The front of a round household robot must feel contact. This piece is the moving skin; it slides back 6 mm and may swing 1.5°. Sizes are in mm from the floor point at the robot's centre, front −y.
- Outer radius at most 180; a fixed shell lies above z 85 as far back as y −42; from there its edge curves down to z 76 at y −12, where the side shell starts.
- Chassis: wall of 164 radius about y 4; slots 12 × 6.6 at x ±84, z 38.5, with sprung levers waiting at y −118; side slots 5.6 high at z 52, which end at y −21, in pads that reach out to x ±163 and end the swing; fixed collision pads at x ±66 to ±76, y −147, z 22 to 34.
- A retaining strip, top at z 18.5, is fixed by six 2.9 screws at radius 171, 8°, 32° and 62° either side of the front. Its two pegs, at x ±71, y −133, run in slots of the chassis floor; a hit from one side swings the bumper about the other peg.
- An infrared receiver with a 10 mm stem stands at (0, −153), z 83.
- Collisions of 5.9 kg at 0.5 m/s. Visible surface.
- 20 a year.

The levers push with only a few newtons, so the skin must be light and slide freely. A collision, though, brings ½ × 5.9 × 0.5² = 0.7 J. I separate the two jobs. Two tongues, 8 × 6 mm, carry the bumper and press the levers, with 2 mm of room on each side for the swing. Two solid pads stand 6 mm ahead of the chassis pads and take the blow at the end of the stroke, so the tongues never do. A blow from the side swings the bumper 1.5°, and when the pad on that side has gone back its 6 mm, the fin there has gone back 8.3 mm and the end of the shell 8.5 mm. So the fins end at y −30, 9 mm ahead of the ends of their slots, and the pad lands first, with 0.7 mm to spare. A fin that ended at y −28 would meet its slot's end with the pad still 1.3 mm short, and take much of the blow. The shell ends at y −21 and clears the side shell by 0.5 mm when the pad lands; from y −20 it would run 0.5 mm into it.

The shell is PA12, sintered on end and painted, with a 3 mm wall; a mould of this size would not pay for 20 a year. It covers about 166° of the front, and its lower rear corners are cut off at a slant. At each end a 4 mm fin runs in the side slot with 0.8 mm of float and keeps the bumper level.

Six 7 mm bosses with 2.3 mm pilot holes take the strip's screws. A 26 mm collar on top seats the receiver.

The part in FreeCAD (millimetres):

```python
"""Bumper."""

import math
import FreeCAD as App
import Part
from FreeCAD import Vector

SIDES = (1, -1)  # left, right
BODY_R = 177
CREASE_Z = 93
BUMPER_Z, BUMPER_END_Y = 18, -21  # its end clears the side shell, also when swung
BUMPER_WALL = 3
BUMPER_TRAVEL = 6
BUMPER_SWING = 1.5
BUMPER_SIDE = [(BODY_R, BUMPER_Z), (175.5, 44), (171.5, 69)]  # radius, height
BUMPER_TOP = [(161, 79), (148, 82), (132, 84)]
BUMPER_CUT = [(-58, BUMPER_Z), (BUMPER_END_Y, 44)]  # y, z of the slanted lower corner
NOSE_Y, NOSE_D, NOSE_Z, NOSE_STEM, NOSE_COLLAR_D = -153, 20, 83, 10, 26
NOSE_MARK_BEARING, NOSE_MARK_Z, NOSE_MARK = 3, 23.5, 8  # the small square outline low on the front
TONGUE_X = 84
TONGUE_SIZE = (8, 6)
TONGUE_Z = 38.5
TONGUE_END_Y = -118
STRIP_Z = (16.5, 18.5)
STRIP_SCREWS = [(171, 8), (171, 32), (171, 62)]  # radius, bearing
PEG_AT = (71, -133)
BUFFER_X, BUFFER_Y, BUFFER_Z = (66, 76), -147, (22, 34)  # pads of the chassis that take a collision
FIN_X, FIN_Y, FIN_Z, FIN_T = 154, (-38, -30), 52, 4  # fins at the bumper's ends, which keep it level; the pads land before a fin meets the end of its slot
SIDE_BUFFER_X, SIDE_BUFFER_H = 163, 11  # pads round the fins' slots, which end the swing
SPLIT_Z = 44
COVER_Z = 66
PILOT = 2.3


def polar(radius, bearing):
    """A point in plan; the bearing runs from the front toward the left."""
    return radius * math.sin(math.radians(bearing)), -radius * math.cos(math.radians(bearing))


def both(points):
    """Each point of the left side, and its twin on the right."""
    return [(s * p[0], *p[1:]) for p in points for s in SIDES]


def slab(x, y, z):
    """A box between two values on each axis."""
    return Part.makeBox(abs(x[1] - x[0]), abs(y[1] - y[0]), abs(z[1] - z[0]), Vector(min(x), min(y), min(z)))


def posts(points, d, z0, z1):
    """Upright cylinders at points in plan."""
    return [Part.makeCylinder(d / 2, abs(z1 - z0), Vector(x, y, min(z0, z1))) for x, y in points]


def about(middle, size):
    """The two ends of a size about its middle."""
    return middle - size / 2, middle + size / 2


def twin(shape):
    """A shape of the left side, and its mirror image."""
    return [shape, shape.mirror(Vector(0, 0, 0), Vector(1, 0, 0))]


def bumper_body(wall):
    """The bumper's shell all round."""
    curves = []
    for inset in (0, wall):
        side = [Vector(r - inset, 0, z - inset * k / 8) for k, (r, z) in enumerate(BUMPER_SIDE)]
        top = [Vector(r - inset * (2 - k) / 6, 0, z - inset) for k, (r, z) in enumerate(BUMPER_TOP)]
        skin, lid = Part.Arc(*side).toShape(), Part.Arc(*top).toShape()
        bend = Part.BSplineCurve()
        bend.interpolate(
            Points=[side[-1], top[0]],
            InitialTangent=skin.tangentAt(skin.LastParameter),
            FinalTangent=lid.tangentAt(lid.FirstParameter),
        )
        curves.append([skin, bend.toShape(), lid])
    outer, inner = curves
    foot = Part.LineSegment(side[0], Vector(BUMPER_SIDE[0][0], 0, BUMPER_SIDE[0][1])).toShape()
    rim = Part.LineSegment(Vector(BUMPER_TOP[-1][0], 0, BUMPER_TOP[-1][1]), top[-1]).toShape()
    face = Part.Face(Part.Wire(outer + [rim] + inner[::-1] + [foot]))
    return face.revolve(Vector(0, 0, 0), Vector(0, 0, 1), 360)


def lathe_part(profile):
    """A solid of revolution about z, from corners (radius, z)."""
    points = [Vector(r, 0, z) for r, z in profile]
    face = Part.Face(Part.makePolygon(points + points[:1]))
    return face.revolve(Vector(0, 0, 0), Vector(0, 0, 1), 360)


def mark_block(size, radius):
    """A rounded square, 1 thick, at the very front of the bumper."""
    y = -(BODY_R - 0.7)
    block = slab(about(0, size), (y - 1, y), about(NOSE_MARK_Z, size))
    return block.makeFillet(radius, [e for e in block.Edges if e.BoundBox.YLength > 0.5])


screws = both([polar(*s) for s in STRIP_SCREWS])

inner = posts(screws, 7, STRIP_Z[1], BUMPER_Z + 10)
for s in SIDES:
    tongue = slab(about(s * TONGUE_X, TONGUE_SIZE[0]), (-BODY_R, TONGUE_END_Y), about(TONGUE_Z, TONGUE_SIZE[1]))
    inner.append(tongue.makeChamfer(0.8, [e for e in tongue.Edges if abs(e.CenterOfMass.y - TONGUE_END_Y) < 0.01]))
inner += twin(slab(BUFFER_X, (-BODY_R, BUFFER_Y - BUMPER_TRAVEL), BUFFER_Z))
inner = inner[0].multiFuse(inner[1:])
inner = inner.common(Part.makeCylinder(BUMPER_SIDE[1][0] - 0.5, SPLIT_Z))

fin = slab((FIN_X, BODY_R), FIN_Y, about(FIN_Z, FIN_T))
fin = fin.makeChamfer(0.8, [e for e in fin.Edges if e.BoundBox.XLength > 1 and abs(e.CenterOfMass.y - FIN_Y[1]) < 0.01])
shoulder = (SIDE_BUFFER_X + (FIN_Y[1] - PEG_AT[1]) * math.sin(math.radians(BUMPER_SWING))) / math.cos(math.radians(BUMPER_SWING))
fin = fin.fuse(slab((shoulder, BODY_R), FIN_Y, about(FIN_Z, SIDE_BUFFER_H)))
fin = fin.common(Part.makeCylinder(BUMPER_SIDE[1][0] - 2.5, COVER_Z - SPLIT_Z, Vector(0, 0, SPLIT_Z))).removeSplitter()
fins = twin(fin)

bumper = bumper_body(BUMPER_WALL)
outline = BUMPER_CUT + [(BUMPER_END_Y, CREASE_Z), (BODY_R + 5, CREASE_Z), (BODY_R + 5, 0), (BUMPER_CUT[0][0], 0), BUMPER_CUT[0]]
rear = Part.Face(Part.makePolygon([Vector(-BODY_R - 5, y, z) for y, z in outline]))
bumper = bumper.cut(rear.extrude(Vector(2 * (BODY_R + 5), 0, 0)))

collar = lathe_part([(0, 0), (NOSE_D / 2 + 0.5, 0), (NOSE_COLLAR_D / 2 - 1, -1.5), (NOSE_COLLAR_D / 2, -6), (0, -6)])  # collar of the nose receiver
collar.translate(Vector(0, NOSE_Y, NOSE_Z))
bumper = bumper.multiFuse([inner] + fins + [collar]).removeSplitter()

mark = mark_block(NOSE_MARK, 3).cut(mark_block(NOSE_MARK - 1.6, 2.2))
mark.rotate(Vector(0, 0, 0), Vector(0, 0, 1), NOSE_MARK_BEARING)
bumper = bumper.cut(mark)

for hole in posts([(0, NOSE_Y)], NOSE_STEM + 0.2, NOSE_Z - 7, NOSE_Z) + posts(screws, PILOT, STRIP_Z[1], BUMPER_Z + 9):
    bumper = bumper.cut(hole)

result = bumper.removeSplitter()
Part.show(result)
```
